A stainless rear panel, 1.52 thick, closes the upper back of a wafer scrubber. Clips fixed inside it hold it to the frame, so that no screw shows outside. This clip is for places where a machine base stands close behind the screw.

- Measure from the screw, an upright M5 with a head 9.5 across, driven from above.
- The panel's inner face is 29.48 outward.
- The base's edge is 11 inward, at the clip's own height in two of the six places.
- Four of the clips stand on flat bars, 12.7 deep and centred on the screw. The two beside the base stand on a square tube, whose flat top ends 4.5 outward of the screw, where its corner rounds off.
- The panel weighs an estimated 8.7 kg with its clips. One clip may have to carry it alone while it is being hung, 85 N at the panel.
- No holes through the panel's face; cleanroom.
- 240 a year.

The close base decides the tongue. It ends 7 inward of the screw, which still leaves 2.25 beyond the screw's head and keeps 4 clear of the base.

The clip is an L of 304 sheet, 2 thick, laser cut and folded once. It spot welds well to the panel's 1.52, as the metals are alike and the thicknesses close, and neither needs paint. The upright leg is 25 wide and 25 high, and gives the welds a flat area against the panel.

The other leg reaches out from the frame to the panel. With the whole panel on one clip it bends over the edge of its support, which on the tube is only 4.5 from the screw. The lever to the panel's inner face is 25.0. In the panel's own 1.52 gauge that would give 85 x 25.0 / 9.6 mm³ = 221 MPa, above the roughly 210 MPa at which 304 yields, and the clip could bend for good while the panel is being hung. On a flat bar the lever is 23.1 and the stress would be 205 MPa, with next to nothing in hand. So the sheet is 2 thick, which brings the stress down to 85 x 25.0 / 16.7 mm³ = 127 MPa on the tube, and to 118 MPa on a flat bar. In use, several clips share the weight.

The screw's hole is 5.5.

The model, in OpenSCAD:

```openscad
// Short panel clip.

$fn = 96;
eps = 0.01;

SKIN = 1.52;  // the panel's sheet
CLEAR_5 = 5.5;  // clearance hole for M5
DEPTH = 915;
CLIP_W = 25;
CLIP_T = 2;  // one clip can carry the whole panel
UPRIGHT_Y = 884;

reach = DEPTH - UPRIGHT_Y;
tongue = 7;
height = 25;

wall = SKIN - reach;

function arc(centre, r, from, to, steps = $fn / 4) =
    [for (i = [0 : steps])
        let (a = from + (to - from) * i / steps)
        centre + r * [cos(a), sin(a)]];

// The section of the sheet, bent at one thickness.
module folded(t = CLIP_T) {
    bend = [wall + 2 * t, 2 * t];
    polygon(concat(
        [[wall, height]],
        arc(bend, 2 * t, 180, 270),
        [[tongue, 0], [tongue, t]],
        arc(bend, t, 270, 180),
        [[wall + t, height]]
    ));
}

difference() {
    rotate([90, 0, 90])
        linear_extrude(height = CLIP_W, center = true)
            folded();

    translate([0, 0, -eps])
        cylinder(d = CLEAR_5, h = CLIP_T + 2 * eps);
}
```
